Two identical boxes of motor drives sit on top of a machine. Each has a tray that carries everything, and needs a removable cover. Heights count from the tray's underside, lengths from its middle.

- Tray: 141.6 mm wide, 300 mm long, powder coated; side rims only 16 mm high, front wall 76 mm high
- Rear wall 87 mm high, with a ledge that comes 32 mm forward; its underside is at 86 mm
- Holes for 2.9 mm tapping screws in the side rims, 10 mm high, at ±100 mm
- A fan blows in through the front wall; the warm air needs a way out at the rear
- Inside: 48 V at most; IP20 is wanted
- The cover must lift straight off, with no cable on it

Front, rear and ledge belong to the tray, so only the top and two sides are left to close. That is a U: 1 mm DC01, laser-cut, bent twice and powder coated.

Inside it is 142 mm wide, 0.2 mm a side more than the tray. The coats on both parts use up most of that; any closer and the hood would scrape its paint off. The top rests on the front wall, which puts its outside at 77 mm, and ends 0.5 mm short of the ledge so that it lifts straight up. Four screws near the lower edge hold it.

Beside the ledge the sides run on to the rear, 75 mm high, which is where the bends begin. The warm air leaves there, through a gap 11 mm high on each side, and through 9 mm under the ledge's front edge. Both keep out the 12.5 mm probe of IP20. Sides 71 mm high would stay clear of the bends, but leave 15 mm and admit it. With 48 V behind it that is no shock hazard, but it doesn't reach IP20. At 75 mm the sheet could tear where a bend ends, so each end there has a relief notch 1 mm wide and 2 mm deep.

The model, in FreeCAD:

```python
"""Drive box hood."""

import math

import FreeCAD as App
import Part
from FreeCAD import Vector

CLEAR = {3: 3.4, 4: 4.5, 5: 5.5, 6: 6.6, 8: 9}  # clearance holes
BOX = (144, 300, 77)
BOX_T = 1
BOX_STEP_L = 32
BOX_SCREWS_Y = 100
BOX_SCREW_Z = 10
X, Z = Vector(1, 0, 0), Vector(0, 0, 1)


def flange(start, end, out, up, height, t, r=None):
    """A square bend and its leg along an edge of a sheet's outer face: the flat ran toward out, the leg rises to height along up."""
    r, start, run = r or t, Vector(*start), Vector(*end) - Vector(*start)

    def at(u, v):
        return start + out * u + up * v

    def bend(radius):
        c = radius * math.sqrt(0.5)
        return Part.Arc(at(0, r + t - radius), at(c, r + t - c), at(radius, r + t)).toShape()

    wire = Part.Wire([
        bend(r + t),
        Part.makeLine(at(r + t, r + t), at(r + t, height)),
        Part.makeLine(at(r + t, height), at(r, height)),
        Part.makeLine(at(r, height), at(r, r + t)),
        bend(r),
        Part.makeLine(at(0, t), at(0, 0)),
    ])
    return Part.Face(wire).extrude(run)


def block(x, y, z):
    """A box between limits."""
    return Part.makeBox(abs(x[1] - x[0]), abs(y[1] - y[0]), abs(z[1] - z[0]), Vector(min(x), min(y), min(z)))


BOX_HALF_L = BOX[1] / 2

t, x, end = BOX_T, BOX[0] / 2 - 2 * BOX_T, BOX_HALF_L - BOX_STEP_L - 0.5
hood = block((-x, x), (-BOX_HALF_L, end), (BOX[2] - t, BOX[2]))
for side in (-1, 1):
    hood = hood.fuse([
        flange((side * x, -BOX_HALF_L, BOX[2]), (side * x, end, BOX[2]), X * side, -Z, BOX[2], t),
        block((side * (x + t), side * (x + 2 * t)), (end, BOX_HALF_L), (0, BOX[2] - 2 * t)),  # up to where the bend begins: it leaves 11 under the ledge
    ]).removeSplitter()
    hood = hood.cut(block((side * x, side * (x + 3 * t)), (end, end + t), (BOX[2] - 4 * t, BOX[2])))  # relief notch at the bend's end
for side in (-1, 1):
    hood = hood.cut(Part.makeCylinder(CLEAR[3] / 2, BOX[0], Vector(-BOX[0] / 2, side * BOX_SCREWS_Y, BOX_SCREW_Z), X))

result = hood.removeSplitter()
Part.show(result)
```
